Front and rear halves of a robot's ABS base skin meet in an upright seam at each side. This block joins them there and ties both to the frame.

Datum: the skin's outer face at the seam; distances run inward and rearward.

- The skin is 3 mm thick, nearly flat (R5000), and each half leans in 3° away from the seam. The gap is 1 mm.
- The block stays with the front half; the rear half must come off for service, again and again.
- The rear half's M4 screw enters square to the skin, 15 mm behind the seam.
- A frame bracket has its face 28 mm behind the seam. Its M4 screw runs forward, 22 mm inward, at the same height.
- A hand may tug at the seam with 60 N.
- 600 a year; one shape for both sides.

Since the block stays with an ABS skin, I make it of ABS too and solvent-bond it: no screw shows on the front half. It is routed from plate, 20 mm high, with an outer face that follows the inside of both halves and leaves 0.1 mm for the bond.

It reaches 25 mm forward of the seam, which gives about 24.5 × 20 = 490 mm² of bond. A 60 N tug is then 0.12 MPa on average. It pulls at the skin's edge, 12.25 mm from the bond's middle, which adds 60 × 12.25 / (20 × 24.5² / 6) = 0.37 MPa there: about 0.5 MPa at the peak, still little for a solvent bond in ABS. Behind the seam it laps 28 mm under the rear half and ends flat against the bracket.

Plain threads in ABS would wear out with service, so two 5 mm holes, 11 deep, take M4 brass inserts. They stand 87° apart, since the rear half's is square to the leaning skin, with more than 4 mm of plastic between them. The block is about 26 mm thick at the bracket, where both inserts sit, and tapers to 4.5 mm at its front end. It is symmetrical top to bottom, so turned over it fits the other side.

The model, in FreeCAD:

```python
"""Base block. The skin's outer face at the seam lies at x = 267, y = 0; inward is -x, rearward is +y, and z = 0 is the block's mid-height."""

import math
import FreeCAD as App
import Part
from FreeCAD import Vector

WALL = 3
BOND = 0.1
SIDE_DRAFT = 3
BASE_W, BASE_SIDE_R = 534, 5000
BLOCK_Y, BLOCK_H, BLOCK_IN, BLOCK_SCREW_IN, SEAM_SCREW_Y = (-25, 28), 20, 31, 22, 15
BLOCK_HEEL, BLOCK_TOE, INSERT_HOLE = 20, 9, (5, 11)
BACK = Vector(0, 1, 0)


def sin(angle):
    return math.sin(math.radians(angle))


def cos(angle):
    return math.cos(math.radians(angle))


SIDE_CENTRE = Vector(BASE_W / 2 - BASE_SIDE_R * cos(SIDE_DRAFT), BASE_SIDE_R * sin(SIDE_DRAFT), 0)


def pierce(body, places, d, reach=8):
    """Round holes that reach so far to either side of the places."""
    for point, axis in places:
        body = body.cut(Part.makeCylinder(d / 2, 2 * reach, point - axis * reach, axis))
    return body


def on_plan(angle, inset=0):
    """The point of the plan whose normal is so far from the front, and that normal."""
    normal = Vector(sin(angle), -cos(angle), 0)
    return SIDE_CENTRE + normal * (BASE_SIDE_R - inset), normal


def side_angle(y, inset=0):
    return math.degrees(math.acos((SIDE_CENTRE.y - y) / (BASE_SIDE_R - inset)))


def mirrored(v):
    """The same point or direction on the other side of the seam."""
    return Vector(v.x, -v.y, v.z)


def side_arc(y):
    """Three points on the block's bonded face, from the seam to y."""
    inset = WALL + BOND
    front = [on_plan(side_angle(-abs(v), inset), inset)[0] for v in (0, y / 2, y)]
    return [mirrored(p) for p in front] if y > 0 else front


def seam_block(width):
    """Solvent-bonded into a front half, it laps behind the rear half; one insert takes the frame's screw, the other the rear half's."""
    x, (y0, y1) = width / 2, BLOCK_Y
    front, rear = side_arc(y0), side_arc(y1)
    # The rear arc mirrors the front one, so they meet at the seam
    rear[0] = front[0]
    inner = Part.makePolygon([
        rear[-1],
        Vector(x - BLOCK_IN, y1, 0),
        Vector(x - BLOCK_IN, y1 - BLOCK_HEEL, 0),
        Vector(x - BLOCK_TOE, y0, 0),
        front[-1],
    ])
    arcs = [Part.Arc(*front[::-1]).toShape(), Part.Arc(*rear).toShape()]
    section = Part.Face(Part.Wire(arcs + inner.Edges))
    section.translate(Vector(0, 0, -BLOCK_H / 2))
    block = section.extrude(Vector(0, 0, BLOCK_H))
    return pierce(block, block_inserts(width), *INSERT_HOLE)


def block_inserts(width):
    point, normal = on_plan(side_angle(-SEAM_SCREW_Y))
    side = mirrored(point - normal * (WALL + 0.2)), mirrored(normal)
    return [(Vector(width / 2 - BLOCK_SCREW_IN, BLOCK_Y[1], 0), BACK), side]


def make_base_block():
    return seam_block(BASE_W)


result = make_base_block()
Part.show(result)
```
